A motor stands out 270 mm from the end face of a cast machine upright, and this piece wraps round it against weld spatter and knocks. Measure from the motor's axis at that face. The upright's outline, which the piece continues flush, is a 288 mm circle; from 90 mm below the axis its flanks spread to 382 mm wide at 400 mm below, then drop straight. A 21 mm long lip has pads 2.3 mm inside that outline, with M5 threads 11 mm out from the face: on top, at both sides level with the axis, and at both sides 210 and 452 mm below. The foot's top is 472 mm below. The motor runs on 200 V, and the screws earth the cover. A separate back closes the far end; its inner face stands 284 mm out, slopes in at 45° from 122 mm below the axis, and drops straight again at 72 mm out. We need 200 a year.

The outline is one open arch, so I make it from one blank, with no seam along the top, where spatter lands. 2 mm DC01 fills the 2.3 mm over the pads and leaves 0.3 mm of play for sliding it on. The blank is laser cut, which needs no tooling at 200 a year. It is bent four times on the brake, at the two knees and where each flank meets the circle, with 3 mm inside radius, and rolled between for the round top.

The near edge stops 0.5 mm short of the upright, so paint and casting don't foul it. The hem hangs 469 mm below the axis, 3 mm clear of the foot. The far edges are cut to the back's inner profile, so the back lies on them for a corner weld. Seven 6.5 mm holes give the M5 screws 0.75 mm all round, which takes up bending error. The cut rim is broken by 0.2 mm, for hands and for the powder coat. That coat insulates, so a 12 mm spot round each hole is masked on the outside: the screw heads must seat on bare steel to earth the cover.

CAD program (build123d, mm):

```python
"""Cover shell. Heights count from the floor, with the motor's axis at Z = 500; the upright's end face is at Y = -428, and the cover reaches from it toward -Y."""

from math import atan2, cos, degrees, radians, sin, sqrt, tan
from build123d import *

AXIS_Z = 500
PLINTH_W = 382
HOUSING_D = 288
DRIVE_FACE = 428
FLANK_FOOT, FLANK_DROP = 100, 90  # the flanks start at this height, and meet the housing so far below the axis
COVER_T, COVER_END, COVER_GAP, COVER_HEM_Z = 2, 714, 0.5, 31
COVER_EDGE = 0.2  # its cut edges are brushed off by so much
COVER_BACK, COVER_BACK_H, COVER_BEND_R = 502, 165, 3  # from here its back slopes at 45 degrees
COVER_HOLE = 6.5
COVER_SCREW_AT = 439
COVER_SCREW_Z = (48, 290)
HOUSING_R = HOUSING_D / 2
FLANK_TOP = (sqrt(HOUSING_R**2 - FLANK_DROP**2), AXIS_Z - FLANK_DROP)
FLANK_ANGLE = degrees(atan2(PLINTH_W / 2 - FLANK_TOP[0], FLANK_TOP[1] - FLANK_FOOT))


def both_sides(half):
    """The right half of an outline, and its mirror image."""
    return [*half, *[(-p[0], *p[1:]) for p in reversed(half) if p[0]]]


def outline(corners, plane=Plane.XY):
    """A sketch through corners (x, y), or (x, y, radius) where they are rounded."""
    if sum(a[0] * b[1] - b[0] * a[1] for a, b in zip(corners, [*corners[1:], corners[0]])) < 0:
        corners = corners[::-1]
    with BuildSketch(plane) as sketch:
        Polygon(*[p[:2] for p in corners], align=None)
        for x, y, radius in (p for p in corners if len(p) > 2):
            fillet(sketch.vertices().sort_by_distance((x, y, 0))[0], radius)
    return sketch.sketch


def bored(d, depth):
    """A plain hole, from each current place downward."""
    Cylinder(d / 2, depth, align=(Align.CENTER, Align.CENTER, Align.MAX), mode=Mode.SUBTRACT)


def keyhole(inset, bottom, plane):
    """The outline of an upright and of the motor cover: the housing's circle on two spreading flanks."""
    x, slope = PLINTH_W / 2 - inset, radians(FLANK_ANGLE)
    knee = FLANK_FOOT - inset * tan(slope / 2)
    with BuildSketch(plane) as sketch:
        Polygon(*both_sides([(x, bottom), (x, knee), (x - (AXIS_Z - knee) * tan(slope), AXIS_Z)]), align=None)
        with Locations((0, AXIS_Z)):
            Circle(HOUSING_R - inset)
    return sketch.sketch


def cover_section(inset, bottom=0, plane=Plane.XZ):
    """The keyhole outline with its bends, so far inside the motor cover's outer face."""
    with BuildSketch(plane) as sketch:
        add(keyhole(inset, bottom, Plane.XY))
        corners = sketch.vertices().group_by(Axis.Y)
        fillet(corners[1], COVER_BEND_R + COVER_T - inset)
        fillet(sketch.vertices().filter_by_position(Axis.Y, FLANK_TOP[1] - 5, FLANK_TOP[1] + 5), COVER_BEND_R + inset)
    return sketch.sketch


def cover_screw_planes(inset=0):
    """Where the motor cover's screws bear: on top, at the axis, on the flanks and at the hem."""
    low, high = COVER_SCREW_Z
    half = [((0, AXIS_Z + HOUSING_R), 90), ((HOUSING_R, AXIS_Z), 0), ((PLINTH_W / 2, low), 0),
            ((PLINTH_W / 2 - (high - FLANK_FOOT) * tan(radians(FLANK_ANGLE)), high), FLANK_ANGLE)]
    spots = half + [((-x, z), 180 - angle) for (x, z), angle in half[1:]]
    return [Plane((x, -COVER_SCREW_AT, z), x_dir=(0, 1, 0), z_dir=(cos(radians(a)), 0, sin(radians(a)))).offset(-inset) for (x, z), a in spots]


SLOPE_TOP = COVER_BACK_H + COVER_END - COVER_BACK


def cover_side_view(inset):
    """The motor cover seen from the side, to its outer (0) or its inner (COVER_T) face at the back."""
    shift = inset * tan(radians(22.5))
    return [(-DRIVE_FACE - COVER_GAP, COVER_HEM_Z), (-DRIVE_FACE - COVER_GAP, AXIS_Z + HOUSING_D), (-COVER_END + inset, AXIS_Z + HOUSING_D),
            (-COVER_END + inset, SLOPE_TOP + shift, COVER_BEND_R + COVER_T - inset), (-COVER_BACK + inset, COVER_BACK_H + shift, COVER_BEND_R + inset), (-COVER_BACK + inset, COVER_HEM_Z)]


def cut_edges(sheet):
    """The edges along which the faces of a bent sheet meet its cut rim."""
    normals = lambda edge: [face.normal_at(edge @ 0.5) for face in sheet.faces() if any(edge.is_same(e) for e in face.edges())]
    return [edge for edge in sheet.edges() if edge.length > 2 * COVER_T and Vector.dot(*normals(edge)) < 0.5]


with BuildPart() as part:
    extrude(cover_section(0), COVER_END)
    extrude(cover_section(COVER_T), COVER_END, mode=Mode.SUBTRACT)
    extrude(outline(cover_side_view(COVER_T), Plane.YZ), PLINTH_W, both=True, mode=Mode.INTERSECT)
    chamfer(cut_edges(part.part), COVER_EDGE)
    with Locations(*cover_screw_planes(-1)):
        bored(COVER_HOLE, COVER_T + 2)

result = part.part
```
